An outdoor touch screen stands above the roof edge of a delivery robot, on two uprights that pass through the roof skin. This is one upright.

- It is welded on the flat top of a 25 mm square steel tube, which is height 0.
- The screen's bracket lies on its top at 285 mm. It is 5 mm thick, has a 9 mm hole for each upright, and must come off from above with one M8 screw each.
- The roof has a 24 mm hole here, closed by a rubber collar that stretches over a round 20 mm stem.
- Screen and bracket weigh 10 kg together. The screen's middle hangs 135 mm outboard of the uprights.
- A user may pull at the screen's top edge, 358 mm up, with 200 N, shared by both uprights.
- Open to rain and sun above the roof.
- 400 a year, two per robot.

The collar seals only on a round 20 mm stem, so I use solid round bar of that size in S235. A tube would need a threaded plug for the top screw; a solid bar takes the thread directly.

The user's pull bends one post at its foot with 200 x 358 / 2 = 36 N m. The hanging weight adds at most 10 x 9.81 x 135 / 2 = 7 N m. A 20 mm bar has a section modulus of 785 mm³, so the foot sees about 55 MPa.

The bar is sawn to 285 mm, faced square, and tapped M8 in one end to 18 mm. An M8 x 16 screw through the 5 mm bracket holds on 11 mm of thread and can't bottom. The other end stays plain for a weld all round on the rail. There is 2 mm between post and roof hole, so the skin can move without touching it.

The model, in build123d:

```python
"""Screen post."""

import functools
from build123d import *

HEAD_Z = 1130
SCREEN_POST_D = 20
SCREEN_POST_TOP = 1440
FRAME_TUBE = 25
once = functools.cache
STEEL = "mild steel S235"
GREY = "#d4d6d6 paint"
PIECES, MAKERS = {}, {}


def listed(name, entry):
    def register(function):
        PIECES[name], MAKERS[name] = entry, once(function)
        return MAKERS[name]
    return register


def made(name, material, finish, **more):
    """Enters a piece that the shop makes in the list of pieces."""
    return listed(name, {"folder": name.lower().replace(" ", "_").replace("-", "_"), "material": material, "finish": finish, **more})


def turned(*profile):
    """A body of revolution about z from (radius, z) points."""
    with BuildPart() as body:
        with BuildSketch(Plane.XZ):
            Polygon(*profile, align=None)
        revolve(axis=Axis.Z)
    return body.part


FRAME_TOP = HEAD_Z + FRAME_TUBE
SCREEN_POST_L, SCREEN_POST_TAP = SCREEN_POST_TOP - FRAME_TOP, 18


@made("Screen post", STEEL, GREY)
def make_screen_post():
    r, top = SCREEN_POST_D / 2, SCREEN_POST_L
    return turned((0, 0), (r, 0), (r, top), (4, top), (4, top - SCREEN_POST_TAP), (3.4, top - SCREEN_POST_TAP), (3.4, top - SCREEN_POST_TAP - 4), (0, top - SCREEN_POST_TAP - 6))


result = make_screen_post()
```
